This is the fixed core of an outrunner motor that drives a propeller directly. Datum: mounting face z = 0, z towards the propeller; angles from x.

Below z = 0, a plate with a 48 mm bore locates it; four M8 screws enter on a 76 mm circle at 60°, 150°, 240° and 330°. On the same circle the plate has a 24 mm cable hole at 195° and 20 mm air holes at 15°, 105° and 285°.

Two 6004 bearings (42 mm outside, 12 mm wide) start at z −3 and 30, with a 21 mm spacer between inner rings. The stator, bored 104.1 mm, sits from z 5 to 45; its two lugs rest at z 42, with M5 screws at radius 45 mm, 60° and 240°. Its windings, 114 to 136 mm across, need air.

Torque peaks at 62 N·m, thrust near 800 N. Sixteen a year, outdoors.

The base must centre two bearings and a stator on one axis and carry off heat, so it is turned from 6061 and then milled and drilled.

A 104 mm hub, 42 mm high, fits the stator's bore. The flange under it is 5 mm thick and stops at 110 mm, short of the windings, so air reaches them. The cable and air holes run right through the hub; the 24 mm one leaves 5 mm to the bearing seat and 2 mm outside.

Bearing seats are 41.98 mm, for a press fit. Their shoulders are 20.9 mm apart against the 21 mm spacer, so the lower bearing stops on the spacer, 0.1 mm short of its shoulder, and the balls aren't loaded sideways. Aluminium grows more than steel, so the 0.02 mm of press is gone once base and bearings are about 40 °C warmer than when fitted; the outer rings therefore go in with retaining compound, which keeps them from turning in a hot base.

If the stator's bond gave nothing, 62 N·m would put 690 N on each M5 screw. The M8 holes below them end 6 mm short of the M5 ones. Black anodising keeps out the weather.

The model, in CadQuery:

```python
"""Motor base."""

import cadquery as cq

PITCH = {5: 0.8, 8: 1.25}  # ISO coarse threads
LEAD_IN = 0.5
PRESS, SLIP = 0.02, 0.03  # a shaft's interference or clearance

MOTOR_SPIGOT = 48
SPIGOT_HIGH = 3
LEAD_WAY_D, VENT_D = 24, 20
BASE_D, BASE_FLANGE, HUB_D, HUB_TOP = 110, 5, 104, 42  # the flange ends inside the windings, so that air reaches them
B6004 = (20, 42, 12, 27)
MOTOR_BEARING_ZS = (-SPIGOT_HIGH, HUB_TOP - B6004[2])
BEARING_FLOAT = 0.1
MOTOR_SEAT_R = (B6004[1] - PRESS) / 2
LOW_SHOULDER = B6004[2] - SPIGOT_HIGH + BEARING_FLOAT
SPIGOT_R = MOTOR_SPIGOT / 2 - SLIP
MOTOR_BASE_OUTLINE = [
    (MOTOR_SEAT_R, -SPIGOT_HIGH + LEAD_IN), (MOTOR_SEAT_R + LEAD_IN, -SPIGOT_HIGH),
    (SPIGOT_R - LEAD_IN, -SPIGOT_HIGH), (SPIGOT_R, -SPIGOT_HIGH + LEAD_IN), (SPIGOT_R, 0),
    (BASE_D / 2 - LEAD_IN, 0), (BASE_D / 2, LEAD_IN),
    (BASE_D / 2, BASE_FLANGE - LEAD_IN), (BASE_D / 2 - LEAD_IN, BASE_FLANGE),
    (HUB_D / 2, BASE_FLANGE), (HUB_D / 2, HUB_TOP - 1), (HUB_D / 2 - 1, HUB_TOP),
    (MOTOR_SEAT_R + LEAD_IN, HUB_TOP), (MOTOR_SEAT_R, HUB_TOP - LEAD_IN), (MOTOR_SEAT_R, MOTOR_BEARING_ZS[1]),
    (19, MOTOR_BEARING_ZS[1]), (19, LOW_SHOULDER), (MOTOR_SEAT_R, LOW_SHOULDER),
]

base = cq.Workplane("XZ").polyline(MOTOR_BASE_OUTLINE).close().revolve(360, (0, 0, 0), (0, 1, 0))

# A thread has its major diameter, and its tap drill runs on beyond it.
bottom = cq.Workplane("XY")
motor_bolts = bottom.polarArray(38, 60, 360, 4)
motor_threads = motor_bolts.circle(8 / 2).extrude(17)
motor_drills = motor_bolts.circle((8 - PITCH[8]) / 2).extrude(22)

top = cq.Workplane("XY", origin=(0, 0, HUB_TOP))
stator_screws = top.polarArray(45, 60, 360, 2)
stator_threads = stator_screws.circle(5 / 2).extrude(-11)
stator_drills = stator_screws.circle((5 - PITCH[5]) / 2).extrude(-14)

lead_way = bottom.polarArray(38, 195, 360, 1).circle(LEAD_WAY_D / 2).extrude(HUB_TOP)
motor_vents = bottom.polarArray(38, 285, 180, 3).circle(VENT_D / 2).extrude(HUB_TOP)

result = (
    base
    .cut(motor_threads).cut(motor_drills)
    .cut(stator_threads).cut(stator_drills)
    .cut(lead_way).cut(motor_vents)
)
```
